The elbow of a hand-guided manipulator turns on a vertical spindle, and this piece holds the spindle's bearings in the welded head. Measured down from its top face, a 32015 X taper bearing (75 × 115 × 25) has its cone's back face at 14 mm, and a 32013 X (65 × 100 × 23) has its own at 126 mm; the cones are clamped from outside. A 100 × 115 × 12 shaft seal closes the top, and a screwed cover closes the bottom around the lock nut and the spindle's end, which reaches 143 mm. The head's two plates, 9.5 mm thick, surround it at depths of 4 and 120 mm, between side walls 150 mm apart. It carries 5.9 kN m of bending, must take grease from the back between the plates, and is needed 60 times a year.

It is welded into the head, so it must be weldable: S355 hollow bar, turned, with the bearing seats bored after welding has pulled it about.

The outside is 132 mm, which leaves 9 mm to each side wall and 8.5 mm of wall round the larger bearing. The length of 148 mm covers the spindle's end.

Seal and upper cup are both 115 mm outside, so one bore takes both, down to a shoulder at 39 mm. The lower cup goes in from beneath against a shoulder at 103 mm. The cups thus stand back to back, which spreads their lines of support; even between the bearings' middles, 88 mm apart, the bending gives no more than 67 kN each. Both seats are 0.03 mm under size, to hold the cups.

An M6 grease hole enters 80 mm down, between the bearings. Four M5 holes for the cover lie mid-wall in the lower end.

The part in CadQuery (millimetres):

```python
"""Elbow housing."""

import math
import cadquery as cq

LEAD = 1  # lead-in chamfer of bores, spigots and shaft ends
PITCH = {4: 0.7, 5: 0.8, 6: 1, 8: 1.25, 10: 1.5, 12: 1.75, 16: 2}
CORE = {4: 3.3, 5: 4.2, 6: 5, 8: 6.8, 10: 8.5, 12: 10.2, 16: 14}


def polar(radius, angle):
    return radius * math.cos(math.radians(angle)), radius * math.sin(math.radians(angle))


def circle_of(radius, count, start=0):
    return [polar(radius, start + 360 * k / count) for k in range(count)]


HOUSING_D, LENGTH = 132, 148
SEAL_W = 12
BIG_D, BIG_OUTER, BIG_WIDTH = 75, 115, 25  # 32015 X
SMALL_D, SMALL_OUTER, SMALL_WIDTH = 65, 100, 23  # 32013 X
SPAN = 112
GREASE_ANGLE, GREASE_DEPTH = 180, 80
SEAL_GAP = 2
NIPPLE_THREAD = 8
SEAT_UNDER = 0.03  # interference of outer rings in their seats (N7); the load turns with the spindles, so the cones slide on (j6)
ELBOW_CAP_SCREWS = circle_of(58, 4, 45)
CAP_THREAD = 12


def drill_depth(m, thread):
    return thread + math.ceil(3 * PITCH[m])


def tapped(m, thread):
    """The tool for a tapped blind hole that ends in the drill's point, from the origin up."""
    core, depth = CORE[m] / 2, drill_depth(m, thread)
    tip = depth + core / math.tan(math.radians(59))
    return (
        cq.Workplane("XZ")
        .polyline([(0, 0), (m / 2, 0), (m / 2, thread), (core, thread), (core, depth), (0, tip)])
        .close()
        .revolve(360, (0, 0), (0, 1))
    )


# Depths below the housing's mouth of the back faces of the big cup and of the small cup
big_cup = SEAL_W + SEAL_GAP + BIG_WIDTH
small_cup = SEAL_W + SEAL_GAP + SPAN - SMALL_WIDTH

outer, big, small = HOUSING_D / 2, (BIG_OUTER - SEAT_UNDER) / 2, (SMALL_OUTER - SEAT_UNDER) / 2
waist = SMALL_OUTER / 2 - round(0.14 * (SMALL_OUTER - SMALL_D))
step = BIG_OUTER / 2 - round(0.14 * (BIG_OUTER - BIG_D))

part = (
    cq.Workplane("XZ")
    .polyline([
        (outer, 0), (big, 0), (big, -big_cup), (step, -big_cup), (step, -big_cup - 6), (waist, -big_cup - 6),
        (waist, -small_cup), (small, -small_cup), (small, -LENGTH), (outer, -LENGTH),
    ])
    .close()
    .revolve(360, (0, 0), (0, 1))
    .faces("<Z or >Z")
    .edges()
    .chamfer(LEAD)
)

grease_port = cq.Plane(
    origin=(*polar(outer, GREASE_ANGLE), -GREASE_DEPTH),
    xDir=(0, 0, 1),
    normal=(*polar(1, GREASE_ANGLE), 0),
)
part = part.cut(cq.Workplane(grease_port).circle(CORE[6] / 2).extrude(-outer))
part = part.cut(cq.Workplane(grease_port).circle(6 / 2).extrude(-NIPPLE_THREAD))

cap_hole = tapped(5, CAP_THREAD)
for x, y in ELBOW_CAP_SCREWS:
    part = part.cut(cap_hole.translate((x, y, -LENGTH)))

result = part
```
